The cooling fan of an open diesel generator set runs in a wire guard that splits into two halves, and this part is the outermost wire of the guard's flat face, one in each half, so 800 are needed a year. In each half it crosses four 5 mm wire spokes in one plane: two at 60° and 120° to the split line, and two parallel to that line, 5.5 mm from it. Measured from the fan's axis, the next wire inward is 4 mm thick at 162 mm mean radius, on the same side of the spokes; the next outward is 4 mm thick at 183 mm, 13.3 mm in front of the spokes' centres; a 12 mm test finger must not pass, the halves' lugs must meet on the split line, and the place is dusty and shaken by the engine.

Without this wire the guard would be open by √(21² + 9²) − 4 = 18.8 mm at its corner, and a 12 mm finger would go in. I roll 4 mm mild steel wire to half a ring of 173 mm mean radius and weld it to the four spokes. Toward the inner wire that leaves 173 − 162 − 4 = 7 mm. The outer wire is 10 mm further out and 9 mm further forward, so the gap there is √(10² + 9²) − 4 = 9.5 mm. Both are under 12 mm.

Each end stops 1 mm short of the split line. The lugs therefore meet before the wires do, and the 2 mm left between the halves is far too narrow for a finger. The ends still run 4.5 mm past the centres of the outer spokes, so there is full wire at each weld. The wire is painted with the rest of the guard.

CAD program (build123d, mm):

```python
"""Guard ring A."""

import math
from build123d import *

CUT = Mode.SUBTRACT
WIRE_D = 4
GUARD_RINGS = [173 - 11 * i for i in range(11)]


def circles(d, places=((0, 0),), bore=0):
    with BuildSketch() as s:
        with Locations(*places):
            Circle(d / 2)
            if bore:
                Circle(bore / 2, mode=CUT)
    return s.sketch


def half_ring_start(r):
    """The angle from the guard's split to the end of a half ring."""
    return math.degrees(math.asin(1 / r))


number = 0
r = GUARD_RINGS[number]

start = half_ring_start(r)
with BuildPart() as p:
    revolve(Rot(Z=start) * (Plane.XZ * circles(WIRE_D, [(r, 0)])), Axis.Z, 180 - 2 * start)

result = p.part
```
